This nut runs on an M4 stainless lead screw and swings a drone's landing leg. Measure from the screw's axis, across it. A fixed jaw, 10 mm wide and 10.1 mm open, takes the nut's middle when the leg is down. On either side of it runs a lever of the leg, from 5.5 to 11 mm out, with a slot 10.1 mm wide. Side plates stand from 25 to 27 mm out, with guide slots 5.4 mm wide that must keep the nut from turning. Beyond one plate, 29.9 mm out, are the 1.6 mm plungers of two limit switches, which the nut has to press. In a hard landing the levers push the nut against the jaw with 1,370 N. It runs without seals, in dust. 150 a year.

Levers, jaw, guides and switches all lie along one cross axis, so the nut can be a stepped pin with a thread through its middle. I turn it from C360 brass, which cuts cleanly and runs well on a stainless screw.

The middle is 10 mm thick and 23 mm long, to fill the jaw and both levers. Landing bends it between them: 685 N on each side, on an arm of 5.75 mm, is 3.9 N m. The M4 hole runs through the neutral plane and costs little strength, so the stress is about 45 MPa.

The ends are thinned to 4.8 mm, free in the 5.4 mm guides. At 63 mm overall they reach 31.5 mm out, past the plungers. The nut is the same at both ends, so it can go in either way round.

The model, in build123d:

```python
"""Trunnion nut."""

from build123d import *

TRUNNION_D = 10
TRUNNION_MIDDLE = 23
TRUNNION_L = 63
TRUNNION_PIN = 4.8
LEAD_M = 4
DOWN = (Align.CENTER, Align.CENTER, Align.MAX)
TRUNNION_HOLE = [((TRUNNION_D / 2, 0, 0), (1, 0, 0))]


def drill(holes, d, depth, point=False):
    """Drills the piece that is being built; a blind hole ends in the drill's point."""
    for at, out in holes:
        with Locations(Plane(at, z_dir=out)):
            Cylinder(d / 2, depth, align=DOWN, mode=Mode.SUBTRACT)
        if point:
            with Locations(Plane(at, z_dir=out).offset(-depth)):
                Cone(0, d / 2, 0.3 * d, align=DOWN, mode=Mode.SUBTRACT)


with BuildPart() as nut:
    Cylinder(TRUNNION_PIN / 2, TRUNNION_L)
    Cylinder(TRUNNION_D / 2, TRUNNION_MIDDLE)
    chamfer(nut.edges().filter_by(GeomType.CIRCLE).filter_by(lambda e: e.radius > TRUNNION_PIN / 2 + 1 or abs(e.center().Z) > TRUNNION_MIDDLE), 0.3)
    drill(TRUNNION_HOLE, LEAD_M, TRUNNION_D)

result = nut.part
```
